- Stiffens one side of a robot's 1.5 mm sheet lid and carries a hinge and a gas spring. The left one also takes the latch, the right one the interlock magnet.
- Positions are (rearward, up) in mm from the hinge axis.
- Hinge journal: 11.75 mm diameter. The lid opens 75°.
- The fixed nose sheet ends at (17, 40), with a 3 mm seal under it; the lid begins there. The seal's lip runs on under the lid to (32, 43).
- Gas spring: M8 bolt at (109, 58), up to 325 N.
- Rubber buffer for the shut lid: top at (1104, 20), 20 mm across.
- Latch hook: 4 mm thick at 1,040 rearward; it pulls down from a height of −2.
- Magnet: M4 screws at (973, −4) and (995, −4).
- The lid's inside is about 130 above the axis from 270 rearward, and ends near 1,125.
- Damp, ammonia. 800 a year.

All these points lie in one upright plane, so a single 6 mm laser-cut plate can carry them without brackets. It is stainless, like a lid that has to live in ammonia, and is welded along the lid's inside.

The hinge lies under the fixed nose, whose edge is 43 mm from the axis. A straight arm would hit that edge on opening. So the rib ends in a gooseneck, 24 mm wide on a 70 mm radius: its inner side runs at 58 mm, 4 mm outside the seal's lip, and edge and seal stay in the hollow through all 75°. The spring's 325 N gives about 325 × 70 / (6 × 24² / 6) = 39 MPa there.

Along the lid, a web 26 mm deep stiffens the sheet. At the rear the plate drops to a heel on the buffer, a toe under the hook, and a tab with two tapped holes for the magnet. Turned over, the same piece fits the other side; each side leaves either the toe or the tab unused.

The part in build123d (millimetres):

```python
"""Lid rib, drawn (rearward, up) from the robot's origin: the hinge axis is at LID_PIVOT."""

import math
from build123d import *

UP = (0, 0, 1)
AFT = (0, 1, 0)
CLEAR = {4: 4.5, 5: 5.5, 6: 6.6, 8: 9, 10: 11}  # ISO 273 clearance holes
LID_PIVOT = (238, 397)
SKIN, HALF, SHOULDER_DROP = 1.5, 330, 95
HOOD_RIDGE = [(146, 150, 0), (38, 308, 48), (190, 407, 700), (420, 541, 330), (1372, 538, 45), (1392, 150, 0)]
HOOD_FLANK = [(140, 150, 0), (94, 266, 30), (205, 348, 450), (420, 450, 220), (1352, 437, 14), (1367, 150, 0)]
HOOD_BANDS = [[(-205, 10), (0, -10), (205, 10)],  # crown
              [(205, 10), (240, 13.5), (268, 33.5)],  # upper round
              [(268, 33.5), (316, 68)],  # bevel
              [(316, 68), (329, 77.5), (HALF, SHOULDER_DROP)]]  # lower round
PANEL_Y = 1320
FRAME_T = 6
RIB_X = 208
RIB_DEPTH = 26
RAIL_Z = (355, 405)
NECK_R, NECK_W, NECK_ANGLE = 70, 24, -39  # gooseneck hinge
STRUT_HEAD = (347, 455)
STRUT_LUG = 32
LID_JOURNAL = 12
GUARD_SWITCH, GUARD_SWITCH_PITCH, GUARD_SWITCH_GAP = (36, 26, 13), 22, 4  # the lid's interlock: a switch on the chassis under a magnet on the right rib
LID_SWITCH_Y, LID_SWITCH_Z = 1222, 363
LID_MAGNET_Z = LID_SWITCH_Z + GUARD_SWITCH[1] + GUARD_SWITCH_GAP
LID_SWITCH_SCREWS = [LID_SWITCH_Y + s * GUARD_SWITCH_PITCH / 2 for s in (-1, 1)]
BUFFER_Y, BUFFER_H, LATCH_Z, LATCH_GRIP, HOOK_R, TOE_H = 1342, 12, 365, 40, 30, 14


def outline(corners, inset=0.0):
    """A flat face through the corners, drawn in all round by inset."""
    if sum(a[0] * b[1] - a[1] * b[0] for a, b in zip(corners, corners[1:] + corners[:1])) < 0:
        corners = corners[::-1]
    points = [Vector(c[0], c[1]) for c in corners]
    inward = [Vector(UP).cross(b - a).normalized() for a, b in zip(points, points[1:] + points[:1])]
    points = [p + (inward[k - 1] + inward[k]) * (inset / (1 + inward[k - 1].dot(inward[k]))) for k, p in enumerate(points)]
    face = Face(Wire.make_polygon(points))
    for point, corner in zip(points, corners):
        if len(corner) > 2 and corner[2]:
            vertex = [face.vertices().sort_by_distance(point)[0]]
            face = face.fillet_2d(corner[2] - inset, vertex) if corner[2] > 0 else face.chamfer_2d(-corner[2], -corner[2], vertex)
    return face


def polar(radius, degrees, centre=(0, 0)):
    return centre[0] + radius * math.cos(math.radians(degrees)), centre[1] + radius * math.sin(math.radians(degrees))


def band(radius, width, start, end, centre=(0, 0)):
    """Part of a ring, from radius outward; start and end are degrees from +y toward +x."""
    arcs = [Edge.make_three_point_arc(*(polar(r, 90 - a, centre) for a in (start, (start + end) / 2, end))) for r in (radius, radius + width)]
    face = Face(Wire([arcs[0], Edge.make_line(arcs[0] @ 1, arcs[1] @ 1), arcs[1], Edge.make_line(arcs[1] @ 0, arcs[0] @ 0)]))
    return face if face.normal_at().Z > 0 else -face


def hood_profile(drop, inset=0.0):
    share = drop / SHOULDER_DROP
    return outline([[a + (b - a) * share for a, b in zip(p, q)] for p, q in zip(HOOD_RIDGE, HOOD_FLANK)], inset)


def hood_lining(x, inset=0.0):
    """The side profile just inside the sheet, at x."""
    curve = next(Edge.make_bezier(*points) for points in HOOD_BANDS if points[0][0] <= x < points[-1][0])
    return hood_profile(curve.find_intersection_points(Axis((x, 0, 0), AFT))[0].Y, SKIN + 0.1 + inset)


toe, cam, heel, end = LATCH_Z + HOOK_R - 1, PANEL_Y - LATCH_GRIP, RAIL_Z[1] + BUFFER_H, BUFFER_Y + 14
web = LID_SWITCH_Y - GUARD_SWITCH[0] / 2 - 2
with BuildPart() as part:
    with BuildSketch():
        add(outline([(295, 400), (end, heel + 10), (end, 600), (295, 600)]))
        add(hood_lining(RIB_X + FRAME_T, RIB_DEPTH), mode=Mode.SUBTRACT)
        add(band(NECK_R - NECK_W / 2, NECK_W, 35, 90 - NECK_ANGLE, LID_PIVOT))
        with Locations(polar(NECK_R / 2, NECK_ANGLE, LID_PIVOT)):
            SlotCenterToCenter(NECK_R, NECK_W, rotation=NECK_ANGLE)
        with Locations(LID_PIVOT):
            Circle(13)
        with Locations((STRUT_HEAD[0], STRUT_HEAD[1] + 25)):
            SlotCenterToCenter(50, STRUT_LUG, rotation=90)
        add(outline([(cam - 40, 600), (cam - 40, heel, 10), (web, heel - 10, 4), (web, toe - TOE_H, 4), (cam + 8, toe - TOE_H, 3), (cam + 8, toe, 2), (cam - 12, toe, 3),
                     (cam - 12, heel, 5), (end, heel, 3), (end, 600)]))
        add(hood_lining(RIB_X + FRAME_T), mode=Mode.INTERSECT)
        with Locations(LID_PIVOT):
            Circle(LID_JOURNAL / 2, mode=Mode.SUBTRACT)
        with Locations(STRUT_HEAD):
            Circle(CLEAR[8] / 2, mode=Mode.SUBTRACT)
        with Locations([(y, LID_MAGNET_Z) for y in LID_SWITCH_SCREWS]):
            Circle(4 / 2, mode=Mode.SUBTRACT)
    extrude(amount=FRAME_T)

result = part.part
```
